This piece is the hand-held backbone of a thickness gauge. It carries a measuring head above a fixed anvil. Heights are from the foot, distances from the vertical measuring axis.

- Head: a 9.495 mm stem comes down to 38 mm and must be clamped. The round body has a 30.5 mm radius, centred 82 mm up, with a flat underside at 52 mm. Its wider front housing starts 6.5 mm in front of the middle plane.
- Anvil: 10 mm across, 2.5 mm thick, with a 3.9 x 5 mm spigot. Its face lies at 17.5 mm.
- Moving contact: 10 mm across, its back rising to 32.5 mm. Its 7.6 mm holder rises to 37.3 mm.

Sheets must reach 25 mm past the axis. Three fingers hold the frame while the thumb presses a lever tip 80 mm out and 100 mm up, with up to 50 N. Measuring force is 1.5 N, and flex is read as error. A nameplate of 19 x 4.4 x 0.3 mm goes on the front. We need 10,000 a year.

Flex and weight decide this piece, so it is die-cast aluminium A380, powder coated. It parts in the middle plane, with 2 degrees of draft both ways.

The throat is 30 mm deep. A 7 mm web with at least 11 mm behind the throat keeps the opening under 1.5 N to about 1 µm. A rib 14 mm thick runs round the throat and stiffens the jaws against sideways pushes from the hand.

The stem's 9.525 mm bore and the anvil's 4 mm hole are cut in one set-up, so they share an axis. The nose reaches 13.5 mm out, which gives an M5 set screw more than 8 mm of thread to squeeze the stem. The anvil's seat is cut at 14.9 mm to leave 0.1 mm for epoxy.

The loop is 12 mm thick with rounded edges. It follows the head at a 31 mm radius, 0.5 mm clear. A pocket behind its lower corner cores out the heavy metal there.

The part in CadQuery (millimetres):

```python
"""Frame, drawn lying on its middle plane: x from the measuring axis, y up from the foot, z toward the front.

anvil_z and stem_screw_z are heights above the foot, so they are measured along y.
"""

import math
import cadquery as cq

throat, frame_right, nose_x, nose_top = 30, 71, -13.5, 51
jaw_top, jaw_under, jaw_foot, anvil_z, rib_w = 15.5, 34.5, 5, 15, 5
dish_h, web_h, loop_h, rib_h = 2.5, 3.5, 6, 7  # half thicknesses
cast_draft = 2
dish_x = (42, 59.5)
loop_foot, boss_x, boss_top = 11.5, (-4.7, 8.2), 49
loop_outside = [(frame_right, loop_foot, 7), (frame_right, 57, 8), (60.5, 73.7, 36), (33, 78.5, 14), (19, nose_top, 31),
                (nose_x, nose_top, 0), (nose_x, jaw_under, 0)]
throat_side = [(throat, jaw_under, 3), (throat, jaw_top, 3), (0, jaw_top, 0)]
foot_side = [(0, jaw_foot, 0), (12, jaw_foot, 19), (19, 0, 1.5), (48.5, 0, 6), (52.3, loop_foot, 8)]
loop_inside = [(64, 17, 11), (64, 55.5, 8), (56, 67, 27), (34.5, 70.8, 10)]
finger_side = [(23.3, 54, 4.5), (41.3, 45.5, 19), (41.3, 17, 10)]
heel_pocket = [(60.5, 14.3, 1.1), (68.3, 14.3, 4), (68.3, 25.5, 1.1)]  # cores the loop's heavy corner from behind
plate_at, plate_size, plate_t = (22.2, 44.5), (19, 4.4), 0.3
stem_d = 9.525  # 3/8 in indicator stem
stem_screw_z, stem_screw_d = 42.5, 5
spigot_hole = 4
anvil_bed = 0.1  # epoxy under the anvil, which sets while the anvil is wrung to the contact disc, so that both faces are parallel
face_d = 10


def rounded(corners, z0, z1, angle):
    """A solid through corners (x, y, radius), raised from z0 to z1 and narrowing by angle."""
    points = [cq.Vector(x, y, z0) for x, y, _ in corners]
    radii = [r for _, _, r in corners]
    if sum(p.cross(q).z for p, q in zip(points, points[1:] + points[:1])) < 0:  # go round counterclockwise
        points, radii = points[::-1], radii[::-1]
    height = z1 - z0
    up = cq.Vector(0, 0, height)
    inset = height * math.tan(math.radians(angle))
    faces, foot, top, ends = [], [], [], []

    for i, (p, r) in enumerate(zip(points, radii)):
        u = (p - points[i - 1]).normalized()
        v = (points[(i + 1) % len(points)] - p).normalized()
        u_in, v_in = cq.Vector(-u.y, u.x, 0), cq.Vector(-v.y, v.x, 0)
        if not r:
            p_top = p + up + (u_in + v_in) * (inset / (1 + u_in.dot(v_in)))
            ends.append((p, p, p_top, p_top))
            continue
        turn = math.atan2(u.cross(v).z, u.dot(v))
        side = math.copysign(1, turn)
        tangent = r * math.tan(abs(turn) / 2)
        a, b = p - u * tangent, p + v * tangent
        a_top, b_top = a + u_in * inset + up, b + v_in * inset + up
        center = a + u_in * (r * side)
        r_top = r - inset * side
        middle = (p - center).normalized()
        foot.append(cq.Edge.makeThreePointArc(a, center + middle * r, b))
        top.append(cq.Edge.makeThreePointArc(a_top, center + up + middle * r_top, b_top))
        start = (a if turn > 0 else b) - center
        cone = (
            cq.Solid.makeCone(r, r_top, height, angleDegrees=math.degrees(abs(turn)))
            .rotate(cq.Vector(0, 0, 0), cq.Vector(0, 0, 1), math.degrees(math.atan2(start.y, start.x)))
            .translate(center)
        )
        faces += [f for f in cone.Faces() if f.geomType() == "CONE"]
        ends.append((a, b, a_top, b_top))

    for (_, b, _, b_top), (a, _, a_top, _) in zip(ends, ends[1:] + ends[:1]):
        foot.append(cq.Edge.makeLine(b, a))
        top.append(cq.Edge.makeLine(b_top, a_top))
        faces.append(cq.Face.makeFromWires(cq.Wire.makePolygon([b, a, a_top, b_top], close=True)))
    faces += [cq.Face.makeFromWires(cq.Wire.assembleEdges(edges)) for edges in (foot, top)]
    return cq.Workplane(obj=cq.Solid.makeSolid(cq.Shell.makeShell(faces)))


def drafted(corners, z0, z1, angle, edge=0, hole=None):
    """A block raised from z0 to z1, narrowing by angle, with its far edges rounded."""
    block = rounded(corners, z0, z1, angle)
    if hole:
        block = block.cut(rounded(hole, z0, z1, -angle))
    if edge:
        block = block.faces(">Z").edges().fillet(edge)
    return block


rib_x, rib_top, rib_under = throat + rib_w, jaw_under + rib_w, anvil_z - rib_w
outline = loop_outside + throat_side + foot_side
finger_hole = loop_inside + finger_side
loop = [(dish_x[0] + 12, loop_foot, 0), *loop_outside, (boss_x[1], jaw_under, 0), (boss_x[1], 48.5, 2.5),
        (*finger_side[0][:2], 28), *loop_inside[::-1], (dish_x[0] + 10, loop_inside[0][1], 0)]
rib = [(boss_x[0], jaw_under, 0), *throat_side, (0, rib_under, 0), (rib_x, rib_under, 4.5), (rib_x, rib_top, 4.5),
       (boss_x[1] + 0.3, rib_top, 2.5), (boss_x[1] + 0.3, boss_top, 3), (boss_x[0], boss_top, 3)]

# the web slopes down into the finger dish
dish = (
    cq.Workplane("XZ")
    .polyline([(dish_x[0] + 1.6 * (web_h + 1), -1), (dish_x[0] - 1.6, web_h + 1),
               (frame_right + 10, web_h + 1), (frame_right + 10, -1)])
    .close()
    .extrude(100, both=True)
)
web = drafted(outline, 0, web_h, cast_draft, 0.9, finger_hole).cut(dish)

# ramp from the finger dish up to the loop
ramp = (
    cq.Workplane("XZ")
    .polyline([(dish_x[1] - 4.5, 0), (dish_x[1] + 0.75, loop_h + 1), (dish_x[0], loop_h + 1), (dish_x[0], 0)])
    .close()
    .extrude(-jaw_under)
)

# anvil boss
boss = (
    cq.Workplane("XZ", origin=(0, jaw_foot, 0))
    .circle(rib_h)
    .extrude(-(jaw_top - jaw_foot))
    .intersect(drafted([(-9, jaw_foot, 0), (9, jaw_foot, 0), (9, jaw_top, 0), (-9, jaw_top, 0)], 0, rib_h + 1, cast_draft))
)

half = (
    web
    .union(drafted(outline, 0, dish_h, cast_draft, 0.9, finger_hole))
    .union(drafted(loop, 0, loop_h, cast_draft, 1.3).cut(ramp))
    .union(drafted(rib, 0, rib_h, cast_draft, 0.8))
    .union(boss)
)
half = (
    half.faces()
    .filter(lambda f: f.BoundingBox().zmax > web_h + 0.3)
    .edges()
    .filter(lambda e: all(abs(p.z - web_h) < 0.001 for p in (e.startPoint(), e.endPoint())))
    .fillet(0.7)
)

frame = half.mirror("XY", union=True)
plate = (
    cq.Workplane(origin=(*plate_at, web_h - plate_t))
    .box(plate_size[0] + 0.8, plate_size[1] + 0.8, plate_t, centered=(True, True, False))
    .edges("|Z")
    .fillet(0.6)
)
frame = frame.cut(plate).cut(drafted(heel_pocket, -loop_h, -0.2, 3, 0.5))

# anvil seat
frame = frame.cut(
    cq.Workplane(origin=(face_d / 2 + 0.5 - 20, anvil_z - anvil_bed, 0)).box(20, 1, 20, centered=(False, False, True))
)
for d, y in ((stem_d, jaw_under - 1), (spigot_hole, jaw_foot - 1)):
    frame = frame.cut(cq.Workplane("XZ", origin=(0, y, 0)).circle(d / 2).extrude(-20))
frame = frame.cut(cq.Workplane("YZ", origin=(0, stem_screw_z, 0)).circle(stem_screw_d / 2).extrude(-20))

result = frame
```
